Needed: the joint between a measuring machine's beam and the top of the leg under its right end. Positions are from the leg's axis.

- Leg: 86 mm wide and 136 mm deep, with M10 threads at ±27 and ±37 mm.
- Four M10 × 50 screws come down through the beam's 12 mm floor and this part into the leg.
- Two 5 mm dowels, 40 mm long, at ±36 mm across and 50 mm toward the front, locate leg, part and beam.
- A 3 mm air tube passes on the axis.
- The beam ends 29 mm outside the leg's outer face, and a 3 mm end plate covers its end down to the underside. That step must be closed by a smooth surface, with no ledge to catch a sleeve.
- The load is under 500 N, but the joint may not shift by a micrometre.
- 150 a year, painted.

Seen from the front, every demand fits one outline: a flat plate over the leg, and a cheek that runs from the beam's end down the leg's outer face. A constant outline is an extrusion, sawn to the leg's 136 mm depth. A year's need is only some 20 m of profile, and no block has to be milled away.

The plate is 20 mm thick. A 40 mm dowel then reaches 10 mm into both leg and beam, and a 50 mm screw keeps 18 mm of thread in the leg.

The cheek is 31 mm thick at the top. From 136 mm down it slopes in, over a 30 mm radius, to a 3 mm edge at 190 mm.

Its outer face is 75 mm from the axis, flush with the end plate's. At 70 mm it would stop 5 mm short and leave a ledge. Its inner face is 44 mm from the axis, 1 mm clear of the leg. At 43 mm it would touch the leg, with no room for paint, for the tolerances of two extrusions or for the die's corner radius, so the plate might not seat. The lower edge stands 4 mm off the leg's face, which would be a ledge too, and 1 mm of that is an open gap, which also runs up the cheek's front and rear edges. So once the joint is bolted up, a bead of sealant fills the gap along all three edges, and slopes from the lower one down to the leg.

An extruded face is not flat enough for this joint, and paint between the faces would creep. So the plate is extruded 3 mm thicker, both its faces are milled flat and square to the cheek, down to 20 mm, and they stay free of paint, as do the faces of leg and beam that they meet.

Four 11 mm holes, two reamed dowel holes and an 8 mm way for the tube are drilled afterwards.

The part in build123d (millimetres):

```python
"""Leg head."""

import math
from collections import namedtuple
from build123d import *

RIGHT = (1, 0, 0)
BACK = (0, 1, 0)
UP = (0, 0, 1)
DOWN = (0, 0, -1)
DOWELS = {"Column dowel": (8, 24), "Leg dowel": (5, 40), "Carriage dowel": (5, 20)}  # ISO 2338 m6 in H7
LEG_W = 86
LEG_D = 136
LEG_PORTS = [(x, y) for x in (-27, 27) for y in (-37, 37)]
LEG_DOWELS = [(x, -50) for x in (-36, 36)]
LEG_HEAD_T, LEG_CHEEK, LEG_CHEEK_Z = 20, 32, (-136, -190)  # from the leg's face, the cheek reaches out to the end plate's outer face
LEG_CHEEK_GAP = 1  # between leg and cheek, for paint and tolerances; its edges are sealed once the joint is bolted up
CLEARANCE = {3: 3.4, 4: 4.5, 5: 5.5, 6: 6.6, 8: 9, 10: 11}
LEAD_IN = 0.3
Bore = namedtuple("Bore", "kind d depth at way through pitch", defaults=(0,))


def drilled(d, depth, way, places, through=True):
    return [Bore("drill", d, depth, at, way, through) for at in places]


def clearance(size, depth, way, places):
    return drilled(CLEARANCE[size], depth, way, places)


def reamed(d, depth, way, places, through=True):
    return [Bore("ream", d, depth, at, way, through) for at in places]


def drill_depth(hole):
    """How far the drill's full diameter goes: past a blind thread or reamed seat by the run-out of tap or reamer."""
    return hole.depth + (0 if hole.through else {"tap": 2.5 * hole.pitch, "ream": 1}.get(hole.kind, 0))


def drill_size(hole):
    return round(20 * (hole.d - {"tap": hole.pitch, "ream": 0.2}.get(hole.kind, 0))) / 20


def bore(holes):
    """Cuts a list of holes into the part that is being built; blind ones end in the drill's point."""
    cutters = []
    for hole in holes:
        r, core, end = hole.d / 2, drill_size(hole) / 2, drill_depth(hole)
        if hole.kind == "sink":
            side = [(r + 0.2, -0.2), (0, r)]
        elif hole.through or hole.kind in ("flat", "seat"):
            end += 0.5 * hole.through
            side = [(r, -0.5), (r, end), (0, end)]
        else:
            wide = hole.depth if hole.kind == "tap" else end
            side = [(r, -0.5), (r, wide), (core, wide), (core, end), (0, end + 0.6 * core)]
        if hole.kind in ("ream", "seat"):
            side[:1] = [(r + LEAD_IN + 0.1, -0.1), (r, LEAD_IN)]
        cutters.append(Plane(hole.at, z_dir=hole.way) * Solid.revolve(Plane.XZ * outline([(0, side[0][1]), *side]), 360, Axis.Z))
    add(cutters, mode=Mode.SUBTRACT)


def outline(corners):
    """A sketch through corners (u, v), or (u, v, radius) where one is rounded."""
    corners = [c for c, before in zip(corners, corners[-1:] + corners[:-1]) if math.dist(c[:2], before[:2]) > 1e-6]
    points, turns = [Vector(*c[:2]) for c in corners], []
    for k, (corner, p) in enumerate(zip(corners, points)):
        back, on = (points[k - 1] - p).normalized(), (points[(k + 1) % len(points)] - p).normalized()
        radius, half = corner[2] if len(corner) > 2 else 0, math.radians(back.get_angle(on)) / 2
        if radius:
            leg = radius / math.tan(half)
            turns.append((p + back * leg, p + (back + on).normalized() * (radius / math.sin(half) - radius), p + on * leg))
        else:
            turns.append((p,))
    edges = []
    for turn, following in zip(turns, turns[1:] + turns[:1]):
        if len(turn) == 3:
            edges.append(Edge.make_three_point_arc(*turn))
        if (following[0] - turn[-1]).length > 1e-6:
            edges.append(Edge.make_line(turn[-1], following[0]))
    return Face(Wire(edges))


def span(length, middle=0):
    return middle - length / 2, middle + length / 2


def sketch(axis, at, corners):
    """An outline on the plane square to an axis: (y, z) for X, (x, z) for Y, (x, y) for Z."""
    return {"X": Plane.YZ.offset(at), "Y": Plane.XZ.offset(-at), "Z": Plane.XY.offset(at)}[axis] * outline(corners)


def prism(axis, between, corners, mode=Mode.ADD):
    extrude(sketch(axis, between[0], corners), amount=between[1] - between[0], dir={"X": RIGHT, "Y": BACK, "Z": UP}[axis], mode=mode)


def dowelled(dowel, depth, way, places, through=True):
    return reamed(DOWELS[dowel][0], depth, way, places, through)


LEG_HEAD_SECTION = [
    (-LEG_W / 2, 0), (-LEG_W / 2, -LEG_HEAD_T), (LEG_W / 2 + LEG_CHEEK_GAP, -LEG_HEAD_T), (LEG_W / 2 + LEG_CHEEK_GAP, LEG_CHEEK_Z[1]), (LEG_W / 2 + 4, LEG_CHEEK_Z[1], 2),
    (LEG_W / 2 + LEG_CHEEK, LEG_CHEEK_Z[0], 30), (LEG_W / 2 + LEG_CHEEK, 0),
]
LEG_HEAD_HOLES = (
    clearance(10, LEG_HEAD_T, DOWN, [(x, y, 0) for x, y in LEG_PORTS]) + drilled(8, LEG_HEAD_T, DOWN, [(0, 0, 0)])
    + dowelled("Leg dowel", LEG_HEAD_T, DOWN, [(x, y, 0) for x, y in LEG_DOWELS])
)

with BuildPart() as part:
    prism("Y", span(LEG_D), LEG_HEAD_SECTION)
    bore(LEG_HEAD_HOLES)

result = part.part
```
